When the skimmer slides along a pool wall, something soft has to touch the tiles before the port hull does. That is this part.

Datum: y aft, z up from the keel. The hull side is a 3 mm wall that follows the issued hull lines. Six 4.1 mm holes run through it athwart at y, z = (−112, 68), (−55, 62), (15, 61), (60, 61), (140, 61) and (205, 61). The wall slopes differently at each hole. The side light lies below z = 30, and a guide wheel's slot ends at y = −145. Inside the hull, a foam float lies 0.4 mm behind the wall at the four middle holes; the first and the last hole are free behind. The inside of the hull is out of reach once it is closed, so the part goes on from outside.

Chlorinated water, sun and scraping; 20,000 a year.

Scraping on tiles asks for something soft and replaceable, so this is a TPE moulding, 3 mm thick, shaped to the hull's curve. It runs from about y = −126 to 232. It is deepest near the bow, about 17 mm deep amidships and 7 mm at the stern.

Six pegs of 4 mm push through the 4.1 mm holes. Each ends in a 5.2 mm barb with a tapered nose, which squeezes through and opens behind the wall. TPE is elastic enough for that, and for pulling the barbs out of the tool.

The wall is not square to the pegs. I therefore set each barb further in according to the slope at its hole, so that its shoulder clears the high side of the wall. The strip's back stands 0.05 mm off the skin.

The barbs end about 2.5 mm behind the wall. At the four middle pegs the foam float leaves only 0.4 mm, so against a plain float these barbs would run some 2 mm into the foam. No barb is short enough for that gap, so I am asking the float's designer for a pocket 8 mm across and 3 mm deep behind each of these four holes. That leaves 0.4 + 3 − 2.5 = 0.9 mm free beyond the barbs, so they can be pushed a little too far as they snap in.

CAD program (CadQuery, mm):

```python
"""Rub strip port."""

import math
from functools import cache
import cadquery as cq

WALL = 3
LEVELS = [(k / 17) ** 1.4 for k in range(18)]  # where the skins are lofted, closer at the keel
STATIONS = (0.002, 0.04, 0.13, 0.27, 0.5, 0.72, 0.9, 0.965, 0.998)
HULL_LINES = (
    (8, 0.041, -138, 190, (1, 2, 2, 2, 2, 2, 2, 2, 1), (1, 2, 2, 2, 2, 2, 2, 2, 1)),
    (10, 0.041, -164, 204, (4, 8, 12, 17, 22, 24, 19, 12, 4), (4, 8, 11, 14, 15, 15, 14, 10, 4)),
    (16, 0.034, -195, 224, (6, 12, 20, 30, 40, 42, 33, 21, 7), (6, 14, 22, 27, 29, 29, 24, 16, 6)),
    (40, 0.005, -210, 250, (8, 13, 24, 37, 48, 48, 36, 25, 10), (9, 19, 29, 35, 37, 36, 28, 17, 7)),
    (66, 0, -209, 264, (8, 13, 23, 38, 48, 47, 35, 26, 12), (9, 19, 29, 35, 37, 36, 28, 17, 7)),
    (90, 0.02, -209, 252, (8, 13, 18, 30, 40, 38, 29, 24, 12), (9, 21, 26, 31, 35, 35, 30, 18, 8)),
    (110, 0.045, -210, 224, (8, 14, 15, 23, 33, 30, 21, 16, 9), (11, 24, 22, 21, 27, 31, 32, 23, 10)),
    (129, 0.055, -211, 204, (8, 15, 14, 21, 28, 24, 15, 11, 7), (14, 28, 15, 12, 21, 27, 33, 25, 11)),
)
KEEL_X, KEEL_BOW_IN, KEEL_STERN_OUT = 173, 23, 9
RUB_OUTLINE = ((-128, 64), (-86, 61), (-86, 50), (10, 53), (120, 54), (232, 57), (232, 64), (120, 67), (10, 70), (-84, 74), (-124, 75))
RUB_T, RUB_PEGS, PEG_D = 3, ((-112, 68), (-55, 62), (15, 61), (60, 61), (140, 61), (205, 61)), 4  # pegs


def tan(degrees):
    return math.tan(math.radians(degrees))


def steps(count):
    return [k / count for k in range(count + 1)]


def meets(solid, y, z):
    """Where a line from port first meets a solid, and the normal there."""
    line = cq.Edge.makeLine(cq.Vector(240, y, z), cq.Vector(170, y, z))
    point = max(line.intersect(solid).Vertices(), key=lambda p: p.X)
    face = min(solid.Faces(), key=lambda f: f.distance(point))
    return point.Center(), face.normalAt(point.Center())


def fair(points, t):
    """The point at t, 0 to 1, of the fair curve that these points pull (a cubic B-spline)."""
    spans = len(points) - 3
    knots, k = [0, 0, 0, *range(spans + 1), spans, spans, spans], min(int(t * spans), spans - 1)
    near = list(points[k:k + 4])
    for r in (1, 2, 3):
        for j in range(3, r - 1, -1):
            share = (t * spans - knots[j + k]) / (knots[j + k + 4 - r] - knots[j + k])
            near[j] = tuple(a + (b - a) * share for a, b in zip(near[j - 1], near[j]))
    return near[3]


def inward(surface, u, v, inset):
    """The point that lies inset under a surface whose u runs anticlockwise, seen from above, and whose v rises."""
    if not inset:
        return surface(u, v)
    along = surface(min(u + 0.002, 1), v) - surface(max(u - 0.002, 0), v)
    up = surface(u, min(v + 0.002, 1)) - surface(u, max(v - 0.002, 0))
    return surface(u, v) - along.cross(up).normalized() * inset


def curve(points):
    return cq.Edge.makeSpline(points, parameters=list(range(len(points))))


def seam_x(y, z):
    """Where the two shells of the port hull meet: along the keel, and leaning inboard up the stem."""
    keel = KEEL_X - KEEL_BOW_IN * max((20 - y) / 230, 0) ** 3 + KEEL_STERN_OUT * max((y - 150) / 110, 0) ** 2
    return keel + (151 + 0.085 * y - keel) * max((z - 55) / 80, 0) ** 2


@cache
def hull_surface(half):
    """The outer (1) or inner (-1) skin of the port hull."""
    net = []
    for z, fall, bow, stern, outboard, inboard in HULL_LINES:
        breadths = zip((0, *STATIONS, 1), (0, *(outboard if half > 0 else inboard), 0))
        net.append([(b, y := bow + (stern - bow) * t, z - fall * y) for t, b in breadths])

    @cache
    def surface(u, v):
        b, y, z = fair([fair(level, u) for level in net], v)
        return cq.Vector(seam_x(y, z) + half * b, y, z)
    return surface


def flattened(points, v, inset, rise=0):
    """The lowest and the highest level stay plane; rise is the draft of the keel's flat."""
    if v not in (0, 1):
        return points
    z, fall = HULL_LINES[-int(v)][:2]
    return [cq.Vector(p.x, p.y, z - fall * p.y + (0.2 * inset if v else inset + rise * (p.x - KEEL_X))) for p in points]


def waterline(half, v, inset):
    """Points of one level of a hull's half, inset under the skin."""
    return flattened([inward(hull_surface(half), u, v, half * inset * (v > 0)) for u in steps(24)], v, inset)


@cache
def hull_skin(half, inset=0):
    """Half of the port hull as one solid, inset under the skin. It runs on past the seam and above the hull's upper edge."""
    sections = []
    for v in LEVELS:
        points = waterline(half, v, inset)
        back = [cq.Vector(seam_x(p.y, p.z) - half * (4 + inset / 2), p.y, p.z) for p in (points[-1] + (points[0] - points[-1]) * t for t in steps(10))]
        sections.append(cq.Wire.assembleEdges([curve(flattened(side, v, inset, half * tan(0.8))) for side in ([back[-1], *points[1:-1], back[0]], back)]))
    return cq.Solid.makeLoft(sections)


def make_rub_strip_port():
    outline = cq.Sketch().polygon([*RUB_OUTLINE, RUB_OUTLINE[0]]).vertices().fillet(3)
    strip = (
        cq.Workplane("YZ", origin=(186, 0, 0))
        .placeSketch(outline)
        .extrude(45)
        .intersect(cq.Workplane(obj=hull_skin(1, -RUB_T)))
        .cut(cq.Workplane(obj=hull_skin(1, -0.05)))
    )
    for y, z in RUB_PEGS:  # barbed pegs
        outside = meets(hull_skin(1), y, z)[0].x
        inside, normal = meets(hull_skin(1, WALL), y, z)
        barb = inside.x - 2.6 * math.hypot(normal.y, normal.z) / abs(normal.x)
        peg = (
            cq.Workplane("XY", origin=(0, y, z))
            .polyline([
                (outside + 1.5, 0), (outside + 1.5, PEG_D / 2), (barb, PEG_D / 2), (barb, 2.6),
                (barb - 0.5, 2.6), (barb - 2, 1.5), (barb - 2, 0),
            ])
            .close()
            .revolve(360, (0, 0, 0), (1, 0, 0))
        )
        strip = strip.union(peg)
    return strip


result = make_rub_strip_port()
```
